To empty a sandblast cabinet, the user lets a flap drop from under the hopper's mouth. Take the centre of the mouth's lower end as datum; the mouth is 84 mm square outside. The flap hangs on an M5 screw, 51.7 mm in front and 15 mm above, between two ears 39.2 mm apart that also hold a spring washer on each side, 0.6 mm squeezed. On top it carries a foam pad, 91 mm square and 5 thick, which is squeezed to 3.5 when shut. A turning hook of 2 mm plate, 47 to 49 mm behind the datum, holds it up from below at the middle. Grit presses down with about 30 N. Dust gets everywhere, and 3,000 are made a year.

The pad needs a flat seat, the screw needs a bearing and the hook needs something to catch, and one folded blank of 1.2 mm steel gives all three. It is laser cut, bent, tumbled and powder coated.

The flat is a tray 96 mm wide. Its side lips stand 7.5 mm high, stiffen the sheet and leave the 91 mm pad about 1 mm of room on each side. The rear stays open, so grit runs off when the flap drops.

At the front the wall narrows to 38 mm, rises, and curls 290 degrees into a knuckle of 5.4 mm bore round the M5 screw. With the two washers, 38 mm fills the space between the ears and makes the flap stiff to turn.

A tongue 10 mm wide reaches 57 mm behind the centre, past the hook. It takes about half the load: 16 N, 3 mm from the tray's edge, bends it with 20 MPa.

The model, in build123d:

```python
"""Dump flap. The origin is on the tray's upper face, 3.5 mm below the datum when shut; -y is the front, z is up.
MOUTH_Z, FLAP_Z and the pivot's z are heights above the ground."""

from math import radians, tan
from build123d import *

SHEET = 1.2
BEND = 2 * SHEET  # what a square bend takes off a panel's edge
MOUTH_Z = 397
FLAP_HALF = 48
FLAP_FRONT = 49
FLAP_LIP = 7.5
FLAP_Z = MOUTH_Z - 3.5
KNUCKLE_L = 38
KNUCKLE_R = 2.7
FLAP_PIVOT = Vector(0, -FLAP_FRONT - KNUCKLE_R, 412)
TONGUE_W = 10
TONGUE_END = 57


def setback(angle, t=SHEET):
    """From the sharp corner on a blank's upper face to where the bend begins."""
    return (2 * t if angle > 0 else t) * tan(radians(abs(angle) / 2))


def plate(outline, face=Pos(), t=SHEET, corners=(), r=0):
    """A flat of sheet; the listed corners are rounded."""
    with BuildSketch(Plane(face)) as flat:
        Polygon(*outline, align=None)
        if corners:
            fillet([flat.vertices().sort_by_distance(outline[k])[0] for k in corners], r)
    extrude(flat.sketch, -t)


def mirrored(half):
    return half + [(-x, y) for x, y in reversed(half)]


def fold(a, b, angle, face=Pos(), t=SHEET, r=None):
    """A bend along the edge a-b, the blank on its left. Returns the plane beyond: origin mid-edge, x toward a, y outward."""
    a, b, r = Vector(a), Vector(b), r or t
    edge, centre = face * Plane((a + b) / 2, a - b, (0, 0, 1)).location, Pos(Z=-t - r if angle > 0 else r)
    with BuildSketch(Plane(edge * Pos(Z=-t / 2) * Rot(X=90))) as section:
        Rectangle((a - b).length, t)
    revolve(section.sketch, (edge * centre * Rot(Z=180 * (angle > 0))).x_axis, abs(angle))
    return edge * centre * Rot(X=-angle) * centre.inverse()


def flange(a, b, angle, width, face=Pos(), t=SHEET, trim=(0, 0), r=0):
    """A bend and the wall beyond it, `width` over all; its ends are cut back by `trim` at a and b, or rounded."""
    wall = fold(a, b, angle, face, t)
    half, flat = (Vector(a) - Vector(b)).length / 2, width - setback(abs(angle), t)
    plate([(-half, 0), (half, 0), (half - trim[0], flat), (trim[1] - half, flat)], wall, t, (2, 3) if r else (), r)
    return wall


x, front, rear, tongue = FLAP_HALF - BEND, BEND - FLAP_FRONT, FLAP_HALF - 2, TONGUE_W / 2
lip, rise, half = FLAP_LIP - SHEET, FLAP_PIVOT.Z - FLAP_Z - SHEET, KNUCKLE_L / 2
with BuildPart() as flap:
    plate(mirrored([(x, front), (x, rear), (tongue, rear), (tongue, TONGUE_END)]), corners=(3, 4), r=2)
    flange((x, front), (x, rear), -90, FLAP_LIP + SHEET)
    flange((-x, rear), (-x, front), -90, FLAP_LIP + SHEET)
    wall = fold((-x, front), (x, front), -90)
    plate(mirrored([(x, 0), (x, lip), (half, lip), (half, rise)]), wall)
    fold((half, rise), (-half, rise), 290, wall, r=KNUCKLE_R)

result = flap.part
```
